One side beam of a coil cart is a plate box, 4750 mm long, above a pair of service doors. This part closes the box from below and also holds the doors' magnetic catches. Forty are needed a year.

Distances in mm, inward from the face on which the side skirts lie:
- box webs, 12 thick and 179 high, at 60 to 72 and 188 to 200; the deck over them is 16 thick;
- skirts bear on the part's outer edge, and end skirts on its two ends;
- cross beams' flanges butt against its inner edge;
- two catches, 20 wide and 14 deep, hang under it, centred 10 from the edge and 60 either side of mid-length, each on two M4 × 25 screws 44 apart.

The beam bends by up to 55 kN m, with this part in tension. The box is closed above it.

Most of the width is set by what it has to reach: 60 mm outward to back the skirts, and past the inner web by enough for a fillet weld. I let it run 20 mm beyond that web, which makes 220.

With 15 mm thickness its middle lies 194.5 mm below the deck's. 55 kN m over that lever, on 220 × 15 mm, gives 86 MPa, comfortable for S235.

The same 15 mm takes the catches. Their M4 × 25 screws pass 14 mm of catch and grip 11 mm of thread, so no nuts are needed. The four holes lie in the overhang outside the box, where a drill can still reach, and are made after welding so that the catches line up with the doors. The blank is a plain strip cut from plate.

The part in CadQuery (millimetres):

```python
"""Door flange.

The origin is the middle of its underside; y runs along the beam, and +x points out to the skirts' face, at x = 110.
"""

import cadquery as cq

BODY_Y = 2375
FLANGE_W = 220
FLANGE_T = 15
CATCH_Y, CATCH, CATCH_SCREW = 60, (20, 60, 14), 22
SIDES = (1, -1)  # either way from mid-length

CATCH_TAPS = [((FLANGE_W - CATCH[0]) / 2, s * CATCH_Y + k * CATCH_SCREW) for s in SIDES for k in (-1, 1)]

result = (
    cq.Workplane("XY")
    .rect(FLANGE_W, 2 * BODY_Y)
    .extrude(FLANGE_T)
    .faces(">Z")
    .workplane(origin=(0, 0, FLANGE_T))
    .pushPoints(CATCH_TAPS)
    .hole(4)
)
```
